A dome lidar sits on top of a drone and needs a cage of two crossing hoops. This is the one that goes in first.

Heights are from the lidar's base. The lidar is 60 mm tall, its corners reach 43 mm from its axis, and it looks out all round from 40 mm up. The hoop stands in two forked feet, 54.5 mm either side of the axis. Each fork is 3.3 mm wide, with its floor at 5.5 mm and an M2 cross screw 3 mm above the floor. The second hoop, 3 mm thick, drops on from above at right angles, and the two must lock at the crown. Overall height may be 110 mm.

Under 60 N pressed down on the crown, taken by this hoop alone, the dome must stay untouched. Hide as little of the view as possible.

The lidar should see the hoop edge-on, so it is a flat ring cut from 3 mm 7075-T6 sheet. Each leg then hides only about 3° of the view. The band is 5 mm wide, with an inner radius of 52 mm, and straight toes 10.5 mm high lift it so that it passes 8 mm above the dome.

At the crown the band deepens to 8 mm to make room for the cross joint: a slot 3.3 mm wide and 4.5 mm deep, open at the top, into which the second hoop drops. That leaves 3.5 mm below the slot, the weakest section. The 60 N bends it with about 0.2 × 60 × 54.5 = 654 N mm, and 654 / 6.1 = 107 MPa, far below yield.

The slot is routed with a 2 mm cutter, and its corners have a radius of 1.1 mm. Holes of 2.2 mm in the toes take the M2 screws.

The part in build123d (millimetres):

```python
"""Lower hoop, drawn flat: y is up, and the toes stand on y = 0, which is 5.5 mm above the lidar's base."""

from build123d import *

M2_CLOSE = 2.2
HOOP_R, HOOP_W, HOOP_T, HOOP_RISE = 57, 5, 3, 10.5
HOOP_CROWN, HOOP_CROWN_W, HOOP_SLOT_W, HOOP_SLOT_L = 3, 22, HOOP_T + 0.3, 4.5
HOOP_PIN_Z = 3
HOOP_FOOT_R = HOOP_R - HOOP_W / 2


def rounded_polygon(corners):
    """A polygon through (x, y, radius) with each corner rounded."""
    with BuildSketch() as outline:
        with BuildLine():
            Polyline(*[(x, y) for x, y, _ in corners], close=True)
        make_face()
        for x, y, radius in corners:
            if radius:
                fillet(outline.vertices().sort_by_distance((x, y, 0))[0], radius)
    return outline.sketch


def flat(sketch, thickness):
    with BuildPart() as piece:
        extrude(sketch, thickness, dir=(0, 0, 1))
    return piece.part


slot_from_above = True

inner, top = HOOP_R - HOOP_W, HOOP_RISE + HOOP_R + HOOP_CROWN
crown = rounded_polygon([(-HOOP_CROWN_W / 2, top - 5, 0), (HOOP_CROWN_W / 2, top - 5, 0), (3.5, top, 3), (-3.5, top, 3)])
floor = top - HOOP_SLOT_L if slot_from_above else HOOP_RISE + inner + HOOP_SLOT_L
with BuildSketch() as side:
    with Locations((0, HOOP_RISE)):
        Circle(HOOP_R)
        Circle(inner, mode=Mode.SUBTRACT)
        Rectangle(3 * HOOP_R, 2 * HOOP_R, align=(Align.CENTER, Align.MAX), mode=Mode.SUBTRACT)
    with Locations((HOOP_FOOT_R, 0), (-HOOP_FOOT_R, 0)):
        Rectangle(HOOP_W, HOOP_RISE, align=(Align.CENTER, Align.MIN))
    with Locations((HOOP_FOOT_R, HOOP_PIN_Z), (-HOOP_FOOT_R, HOOP_PIN_Z)):
        Circle(M2_CLOSE / 2, mode=Mode.SUBTRACT)
    add(crown)
    fillet(side.vertices().filter_by_position(Axis.Y, top - 4.9, top - 2.5), 8)
    with Locations((0, floor)):
        RectangleRounded(HOOP_SLOT_W, 10, 1.1, align=(Align.CENTER, Align.MIN if slot_from_above else Align.MAX), mode=Mode.SUBTRACT)

result = flat(side.sketch, HOOP_T)
```
